- Carries a swivel caster under a small robot. One design must serve at the nose, fixed, and at the tail, where it swings on a hinge.
- Datum: the swivel axis; x points to the robot's middle.
- Caster, both places: four M3 screws at x = ±13.5, y = ±9 mm.
- Nose: M3 screws of brackets at x = -31.5, y = ±9 and at x = 8.4, y = ±18. Upright plates stand at x = -44.5 and x = 21.4, and it must fit between them.
- Tail: hinge screws (M3) at x = 40.5, y = ±9. A 4 mm guide pin passes through at x = 27.6, y = 0 while the plate swings 4.3 degrees down and 9.5 up. Two 6 mm posts stop its upper face at x = 0.6, y = ±9.
- Load: 22 N up from the floor, up to 14 mm off the axis in any direction.
- Users' own parts bolt on with M3 at 9 mm pitch.
- Indoors; 1,000 a year.

Nearly all the screws asked for fall on a 9 mm grid, so I start from a grid plate of 7 × 5 holes of 3.2 mm, 62 × 44 mm, which fits the 65.9 mm between the nose's uprights. It is laser-cut from 3 mm acrylic.

Two things miss the grid. The nose brackets' inner screws get a pair of slots, each joining two holes. The guide pin gets a slot 4.4 mm wide on the centre line, which leaves its 4 mm shank free as the plate tilts. Turned end for end, the same plate suits the tail, so one drawing covers both.

At the nose, 22 N puts 12.4 N on the outer brackets. Over the 31.5 mm to the swivel axis that is at most 390 N mm. The weakest row keeps 26.8 mm of width, so the stress is 390 / (26.8 × 9 / 6) = 10 MPa, low for acrylic. Screws in the slots need large washers.

The part in build123d (millimetres):

```python
"""Caster plate, about the middle of its underside; x points to the robot's middle.
The swivel axis lies at x = 13.5 at the nose and at x = -13.5 at the tail."""

from build123d import *

GRID = 9
SHEET = 3  # extruded, within 5 %; screws on it take 0.15 N m (250 N, under 15 MPa), and their lock nuts and patches hold without more
HOLE = 3.2  # for M3 screws and 3 mm push rivets
MARGIN = 4  # last hole to the edge
CORNER_R = 2
CASTER_PLATE = (7, 5)
GUIDE_SLOT = 4.4
SIDES = (-1, 1)


def grid_plate(columns, rows):
    with BuildPart() as part:
        with BuildSketch():
            RectangleRounded((columns - 1) * GRID + 2 * MARGIN, (rows - 1) * GRID + 2 * MARGIN, CORNER_R)
            with GridLocations(GRID, GRID, columns, rows):
                Circle(HOLE / 2, mode=Mode.SUBTRACT)
        extrude(amount=SHEET)
    return part.part


with BuildPart() as part:
    add(grid_plate(*CASTER_PLATE))
    with BuildSketch():  # for the nose brackets' inner screws and the tail's guide pin, which lie off the grid
        with Locations([(2.5 * GRID, s * 2 * GRID) for s in SIDES]):
            SlotCenterToCenter(GRID, HOLE)
        with Locations((1.5 * GRID, 0)):
            SlotCenterToCenter(GRID, GUIDE_SLOT)
    extrude(amount=SHEET, mode=Mode.SUBTRACT)

result = part.part
```
